Two magnetic pickups sit under the strings of each guitar, and each needs a lid that shields its coils and holds potting wax while it sets. That is 10,000 lids a year.

Datum: the top of the pickup's baseplate, a 1.5 mm plate of 66.8 x 26.8 mm with 3.5 mm corners. The lid goes over the plate and is joined to it electrically, at its lower edge. Two coils side by side fill 62.4 x 24.9 mm up to 14.7 mm above the datum. Over one of them, 6.25 mm off the centre line, six adjustable screws stand 10 mm apart; their 3.5 mm heads must come through and remain turnable.

Outside, the lid slides up and down in a plastic frame with an opening of 68.8 x 28.8 mm and 4.4 mm corners.

It must not divert the magnet's field from the strings. A plectrum and sweaty fingers will hit it.

Steel would lead the magnet's field away from the strings, so the cover is nickel silver: not magnetic, easily soldered to the baseplate and ductile enough for a deep draw. It is blanked from 0.5 mm sheet, drawn in two stages, pierced and nickel-plated.

The outside is 68 x 28 mm, which leaves 0.4 mm all round in the frame. The inside clears the baseplate by 0.1 mm a side, a gap that solder bridges and that holds back most of the wax. The cover is 16.7 mm tall: its top rests on the coils at 14.7 mm and its rim ends flush with the plate's underside, where the joint can be reached.

The corners have a 4 mm radius, eight times the sheet, so the metal draws without tearing. The top edge is rounded to 1.5 mm for the hand. Six 4 mm holes leave 0.25 mm round the screw heads.

The part in CadQuery (millimetres):

```python
"""Pickup cover."""

import cadquery as cq

GAUGES = (1.17, 0.91, 0.66, 0.43, 0.33, 0.25)
STRINGS = range(len(GAUGES))
COVER_L = 68
COVER_W = 28
COVER_R = 4
COVER_T = 0.5
COVER_EDGE = 1.5
POLE_PITCH = 10
POLE_Y = 6.25
POLE_HOLE = 4
PLATE_T = 1.5
BOBBIN_H = 11.7
MAGNET = (52, 9.5, 3)
COVER_TOP = MAGNET[2] + BOBBIN_H + COVER_T


def across(i, pitch):
    """x of string i."""
    return (i - (len(STRINGS) - 1) / 2) * pitch


POLES = [(across(i, POLE_PITCH), POLE_Y) for i in STRINGS]


def cover_shape(inset=0):
    """The cover's outside; with an inset of its wall, the room within."""
    return (
        cq.Workplane("XY")
        .workplane(offset=-PLATE_T)
        .rect(COVER_L - 2 * inset, COVER_W - 2 * inset)
        .extrude(PLATE_T + COVER_TOP - inset)
        .edges("|Z")
        .fillet(COVER_R - inset)
        .faces(">Z")
        .edges()
        .fillet(COVER_EDGE - inset)
    )


cover = (
    cover_shape()
    .cut(cover_shape(COVER_T))
    .faces(">Z")
    .workplane(origin=(0, 0, COVER_TOP))
    .pushPoints(POLES)
    .hole(POLE_HOLE)
)

result = cover
```
